On a crawler's tilting wheel module, a stainless E-clip on a 16 mm pin pulls on an aluminium side plate whenever the wheel drives away from that pin, with 0.6 kN normally and 1.2 kN if the opposite pin takes no share. This part lies between clip and plate, in a recess 25 mm wide and 4 mm deep; behind the recess a 20 mm bore runs on for 6 mm, and a bearing fills the far 3.4 mm of it. The clip is 23 mm across and 1.3 mm thick and must stay inside the recess with 0.3 mm of play, the plate swings 12° each way in gritty sea water, neither clip nor pin may touch the plate, and the yearly need is 80.

A loose flat washer could drop out during fitting or drift onto the pin's groove, so I give this one a spigot. It is 20.09 mm in diameter, pressed into the plate's bore, and 2.4 mm long, just short of the bearing. With its 16.2 mm bore it also bears on the pin and adds length to the pivot.

The flange is 24 mm across: wider than the clip, so no steel reaches the plate, and free in the 25 mm recess. At 1.5 mm thick it leaves 2.5 mm, enough for 0.3 mm of play and the 1.3 mm clip with 0.9 mm to spare.

Acetal insulates, needs no grease and is turned from rod. The clip touches about 150 mm² of it, so even 1.2 kN makes only 8 MPa.

The model, in CadQuery:

```python
"""Pivot washer. Its spigot keeps it in the side plate, and bears on the pin beside the bush."""

import cadquery as cq

PRESS = 0.09
LEAD = 0.5
PIN_D = 16
BUSH_D = 20
PIN_WASHER_D = 24
PIN_WASHER_T = 1.5
PIN_WASHER_SPIGOT = 2.4

bore = PIN_D + 0.2
d = BUSH_D
length = PIN_WASHER_SPIGOT
flange_d = PIN_WASHER_D
flange_t = PIN_WASHER_T

bush = (
    cq.Workplane("XZ")
    .polyline([
        (bore / 2, -length + 0.3),
        (bore / 2 + 0.3, -length),
        ((d + PRESS) / 2 - LEAD, -length),
        ((d + PRESS) / 2, -length + LEAD),
        ((d + PRESS) / 2, 0),
        (flange_d / 2, 0),
        (flange_d / 2, flange_t),
        (bore / 2 + LEAD, flange_t),
        (bore / 2, flange_t - LEAD),
    ])
    .close()
    .revolve(360, (0, 0, 0), (0, 1, 0))
)

result = bush
```
